- Carries an electric actuator on top of a gate valve and holds down the stem's upper bush.
- Datum: the underside, which rests on the bonnet's neck. The neck is 54 mm across, with lobes 26 mm wide that reach 45.5 mm to each side across the pipe.
- Two M10 x 50 socket screws, with 16 mm heads, go down into the neck at ±29.5 mm across the pipe; at least 15 mm engaged.
- Bush from below: 26.05 mm across, 22 mm high, to be a tight fit. Under the datum it widens to a spigot 31.95 mm across and 7.5 mm high, which centres the bracket in the neck; the spigot's shoulder pushes up on the underside. A wiper of 26 x 4 mm lies on top of it. The stem is 17.9 mm.
- Actuator: its face lies at 65 mm, with a 70 mm recess and four M12 bolts on 104 mm at 45° to the pipe, put in from below.
- Loads: 22 Nm, and 9 kN upward from the bush.
- Damp rooms. 3,000 a year; one sand core for each casting.

The M12 bolts come from below, so there must be open space under the actuator's plate. I cast a foot with a 15 mm deck and a 13.5 mm top plate, joined by four pillars 21.4 mm thick. One slab core forms the 19 mm window between them. The deck's corners are scooped out to let the bolt heads up.

The two M10 screws are reached from above, through a 49 mm opening with notches 21 mm wide that pass their heads. They clamp through 32 mm and leave 18 mm in the neck. At 9 kN each screw carries 4.5 kN, or about 78 MPa on 58 mm².

The bush is pressed into a 26 mm seat, left bare of paint. A lip with a 20 mm hole closes the seat over the wiper. The locating ring is cut to 69.2 mm, and 0.25 mm of epoxy brings it to 69.7, so it still enters the 70 mm recess. Ductile iron suits the shape and the load.

CAD program (FreeCAD, mm):

```python
"""Bracket."""

import FreeCAD as App
import Part
from FreeCAD import Vector
from math import acos, atan2, cos, hypot, pi, radians, sin, sqrt, tan

DRAFT = 1.2
EDGE, ROOT, SEAM = 2, 3, 1.2  # radii of cast edges, inside corners and the edges at a joint
BREAK = 0.5
COAT = 0.25  # epoxy on the casting, not drawn; only the wall of the bush seat is masked
TAPER = tan(radians(DRAFT))
SCREW_CLEAR = 11
COUNTERBORE = 19
GLAND_SCREW_Y = 29.5
GLAND_SCREWS = [(0, -GLAND_SCREW_Y), (0, GLAND_SCREW_Y)]
BOSS_EDGE = 1.5
NECK_D = 54
LOBE_W, LOBE_Y, LOBE_R = 26, 45.5, 9
TOP_W, TOP_R, TOP_Z, TOP_T = 100, 13, 51.5, 13.5
TOP_CIRCLE, TOP_HOLE = 104, 14
RING_PLAY = 0.3  # over the coat, in the actuator's recess
RING_D, RING_H, RING_EDGE = 70 - 2 * COAT - RING_PLAY, 3, 1
OPENING, NOTCH_W = 49, 21
DECK_Z, DECK_T, DECK_R = 17.5, 15, 4
SCALLOP_AT, SCALLOP_R, BLEND_R = 25.5, 12, 12
PILLAR_X, PILLAR_Y, PILLAR_D = 39, 53, 21.4
STUB_W, STUB_Z = 19, 6
RECESS_D, RECESS_H, STEM_CLEAR, GLAND_SEAT = 30, 3.5, 20, 32
PILLARS = [(PILLAR_X, 0), (-PILLAR_X, 0), (0, PILLAR_Y), (0, -PILLAR_Y)]
DECK_TOP, TOP_FACE = DECK_Z + DECK_T, TOP_Z + TOP_T
BUSH_D = 26
BUSH_H = 22
WIPER_H = 4


def creases(part):
    """The edges at which two faces meet at an angle, picked by their middles."""
    found = []
    for edge in part.Edges:
        middle = edge.valueAt((edge.FirstParameter + edge.LastParameter) / 2)
        n = [face.normalAt(*face.Surface.parameter(middle)) for face in part.ancestorsOfType(edge, Part.Face)]
        if n[0].dot(n[-1]) < 0.99:
            found.append(edge)
    return found


def outline(quarter, grow=0, z=0):
    """A closed wire of arcs joined by their tangents, symmetric about x and y.

    The quarter lists the arcs (x, y, radius) from the x axis to the y axis; hollow arcs have a negative radius.
    """
    arcs = quarter + [(-x, y, r) for x, y, r in reversed(quarter)]
    arcs = arcs + [(-x, -y, r) for x, y, r in arcs]
    # an arc on an axis is listed twice
    arcs = [a for a, b in zip(arcs, arcs[1:] + arcs[:1]) if a != b]

    # directions of the outward normals where one arc passes into the next
    turns = []
    for (x0, y0, r0), (x1, y1, r1) in zip(arcs, arcs[1:] + arcs[:1]):
        lean = round((r0 - r1) / hypot(x1 - x0, y1 - y0), 12)
        turns.append(atan2(y1 - y0, x1 - x0) - acos(lean))

    points = []
    for i, (x, y, r) in enumerate(arcs):
        start, end = turns[i - 1], turns[i]
        sweep = (end - start) % (2 * pi) if r > 0 else -((start - end) % (2 * pi))
        points.append([Vector(x + (r + grow) * cos(a), y + (r + grow) * sin(a), z)
                       for a in (start, start + sweep / 2, start + sweep)])

    edges = []
    for (start, middle, end), following in zip(points, points[1:] + points[:1]):
        edges.append(Part.Arc(start, middle, end).toShape())
        if end.distanceToPoint(following[0]) > 0.001:
            edges.append(Part.LineSegment(end, following[0]).toShape())
    return Part.Wire(edges)


def inside_corner(radius, wall, fillet):
    """The arc between a circle about the origin and a wall at x = wall."""
    x = wall + fillet
    return (x, sqrt((radius + fillet) ** 2 - x ** 2), -fillet)


def neck_plan():
    return [(0, 0, NECK_D / 2),
            inside_corner(NECK_D / 2, LOBE_W / 2, 2 * ROOT),
            (LOBE_W / 2 - LOBE_R, LOBE_Y - LOBE_R, LOBE_R)]


def bolt_hole(d, depth):
    """A through hole downward from z = 0, with both mouths chamfered."""
    r = d / 2
    return turned((0, 0), (r + BREAK, 0), (r, -BREAK), (r, BREAK - depth), (r + 2 * BREAK, -BREAK - depth), (0, -BREAK - depth))


def turned(*points):
    """A solid about z from points (radius, height)."""
    profile = Part.makePolygon([Vector(r, 0, z) for r, z in points + points[:1]])
    return Part.Face(profile).revolve(Vector(0, 0, 0), Vector(0, 0, 1), 360)


def end_lobe():
    """The lobe over the pillar on an end, blended into the plate's edge."""
    r = TOP_W / 2 - PILLAR_X
    y = TOP_W / 2 + BLEND_R
    return [(sqrt((r + BLEND_R) ** 2 - (y - PILLAR_Y) ** 2), y, -BLEND_R), (0, PILLAR_Y, r)]


def plate_plan():
    """The bracket's square, with a lobe over the pillar on each end."""
    return [(TOP_W / 2 - TOP_R, TOP_W / 2 - TOP_R, TOP_R)] + end_lobe()


def deck_plan():
    """The plate with room for the actuator's bolts, out of the deck's corners."""
    scallop = SCALLOP_AT + SCALLOP_R
    return [(TOP_W / 2 - DECK_R, SCALLOP_AT - DECK_R, DECK_R),
            (scallop, scallop, -SCALLOP_R),
            (SCALLOP_AT - DECK_R, TOP_W / 2 - DECK_R, DECK_R)] + end_lobe()


def rounded_slab(plan, z, height, edge=EDGE, grow=0):
    """A plate drafted away from z, with all its edges rounded."""
    slab = Part.makeLoft([outline(plan, grow, z), outline(plan, grow - abs(height) * TAPER, z + height)], True, True)
    return slab.makeFillet(edge, creases(slab))


def bracket_frame():
    """Gland foot, scalloped deck, four pillars and top plate; the parting lies between the plates."""
    frame = rounded_slab(neck_plan(), DECK_TOP - EDGE, EDGE - DECK_TOP, SEAM, DECK_TOP * TAPER)
    for x, y in ((PILLAR_X, 0), (0, PILLAR_Y)):
        frame = frame.fuse(rounded_slab([(x, y, STUB_W / 2)], DECK_TOP - EDGE, STUB_Z + EDGE - DECK_TOP))
    frame = frame.fuse(rounded_slab(deck_plan(), DECK_TOP, -DECK_T))
    frame = frame.fuse(rounded_slab(plate_plan(), TOP_Z, TOP_T))
    for x, y in PILLARS:
        frame = frame.fuse(Part.makeCylinder(PILLAR_D / 2, TOP_Z - DECK_TOP + 2 * EDGE, Vector(x, y, DECK_TOP - EDGE)))
    frame = frame.removeSplitter()
    return frame.makeFillet(BOSS_EDGE, creases(frame))


def opening(height=TOP_T + RING_H):
    """The coupling's opening, notched to pass the two gland screws."""
    plan = [(0, 0, OPENING / 2),
            inside_corner(OPENING / 2, NOTCH_W / 2, EDGE),
            (0, GLAND_SCREW_Y, NOTCH_W / 2)]
    return Part.makeLoft([outline(plan, 0, TOP_Z), outline(plan, height * TAPER, TOP_Z + height)], True, True)


ring = Part.makeCylinder(RING_D / 2, RING_H, Vector(0, 0, TOP_FACE))
ring = ring.makeFillet(RING_EDGE, [e for e in ring.Edges if e.BoundBox.ZMin > TOP_FACE + RING_H - 0.01])
bracket = bracket_frame().fuse(ring).removeSplitter()
bracket = bracket.cut(opening())

# seat of bush and wiper, the lip over them, and the recess in the deck
lip = BUSH_H + WIPER_H
bracket = bracket.cut(turned(
    (0, 0), (BUSH_D / 2 + BREAK, 0), (BUSH_D / 2, BREAK), (BUSH_D / 2, lip), (STEM_CLEAR / 2, lip), (STEM_CLEAR / 2, DECK_TOP - RECESS_H),
    (RECESS_D / 2, DECK_TOP - RECESS_H), (RECESS_D / 2, DECK_TOP - BREAK), (RECESS_D / 2 + BREAK, DECK_TOP), (0, DECK_TOP)))

for x, y in GLAND_SCREWS:
    bracket = bracket.cut(Part.makeCylinder(COUNTERBORE / 2, TOP_Z - GLAND_SEAT, Vector(x, y, GLAND_SEAT)))
    bracket = bracket.cut(Part.makeCylinder(SCREW_CLEAR / 2, TOP_Z, Vector(x, y, 0)))

for angle in (45, 135, 225, 315):
    at = Vector(TOP_CIRCLE / 2 * cos(radians(angle)), TOP_CIRCLE / 2 * sin(radians(angle)), TOP_FACE)
    bracket = bracket.cut(bolt_hole(TOP_HOLE, TOP_T).translated(at))

result = bracket
Part.show(result)
```
